The cup rotor of a wind sensor has a hub with three cup arms pushed into it from below. This part closes the underside for good.

- Hub and arms are polycarbonate. The hub's underside is flat, 11.3 mm in radius, and is the datum (z = 0, axis at the centre).
- The arms' tails lie flush with it, 120 degrees apart, between radius 7 and the rim. They must be held as well as the hub.
- Two round recesses, 5.55 mm across and 1.1 mm deep, lie at x = ±6.7, y = 3.9. A 3.6 mm drain runs up from each into a hollow of the hub and must stay open.
- It may hang 5 mm below the hub.
- The rotor runs at up to 3,500 rpm, and a cup may be knocked with 20 N, 50 mm from the axis.
- Sun, salt spray; 3,000 a year.

Closing for good, against polycarbonate, suggests an ultrasonic weld, without screws or glue. The cap is therefore moulded in UV-stabilised polycarbonate too.

Two ring-shaped ridges, 0.3 mm high and 0.7 mm wide at the base, melt in the weld. They stand at 8 and 10 mm radius, where both rings cross the arms' tails as well as the hub, so one weld holds all four pieces.

Two pegs, 5.35 mm across and 1 mm high, drop into the hub's recesses and set the cap's position. A 3.6 mm hole through each peg carries the drain on to the outside.

The cap is 10.8 mm in radius, half a millimetre inside the hub's edge. Its underside is domed: without the ridges, the cap is 2.7 mm thick at the middle and 0.8 mm at the rim, so water runs off and the air meets only a low step. All features lie along the mould's pull, so two plates are enough.

The part in OpenSCAD (millimetres):

```openscad
// Hub cap.

$fn = 96;

CAP_R = 11.3;
CAP_H = 3;
CAP_PEG_D = 5.4;
CAP_PEG_H = 1;
CAP_PEGS = [[-6.7, 3.9], [6.7, 3.9]];
HUB_FLOOR = 2;  // the drain through each peg is cut from the height of the hub's floor, 2 mm above its underside
DRAIN_D = 3.6;
DIRECTOR_R = [8, 10];  // two ridges on the cap that melt in the ultrasonic weld
DIRECTOR_W = 0.7;
DIRECTOR_H = 0.3;

eps = 0.01;

function lean(height, degrees) = abs(height) * tan(degrees);

// A round pin on z that is d across at its end and widens toward its start.
module pin(d, start, end, draft = 0.6) {
    rotate_extrude()
        polygon([
            [0, start],
            [d / 2 + lean(end - start, draft), start],
            [d / 2, end],
            [0, end]
        ]);
}

rim = CAP_R - 0.5;
face = -DIRECTOR_H;

// The crown is an arc that is level at the axis
crown_r = rim - 0.1;
crown_z = face - 0.8;
rise = crown_z + CAP_H;
radius = (pow(crown_r, 2) + pow(rise, 2)) / (2 * rise);
half = atan2(rise, crown_r);
crown_steps = 24;

module cap_body() {
    rotate_extrude()
        polygon([
            [0, face],
            for (r = DIRECTOR_R) each [
                [r - DIRECTOR_W / 2, face],
                [r - 0.08, 0],
                [r + 0.08, 0],
                [r + DIRECTOR_W / 2, face]
            ],
            [rim, face],
            for (i = [crown_steps:-1:0])
                let (a = 2 * half * i / crown_steps)
                    [radius * sin(a), -CAP_H + radius * (1 - cos(a))]
        ]);
}

module cap() {
    difference() {
        union() {
            cap_body();
            for (p = CAP_PEGS)
                translate(p) pin(CAP_PEG_D - 0.05, face - eps, face + CAP_PEG_H);
        }
        for (p = CAP_PEGS)
            translate(p) pin(DRAIN_D, HUB_FLOOR, -CAP_H);
    }
}

cap();
```
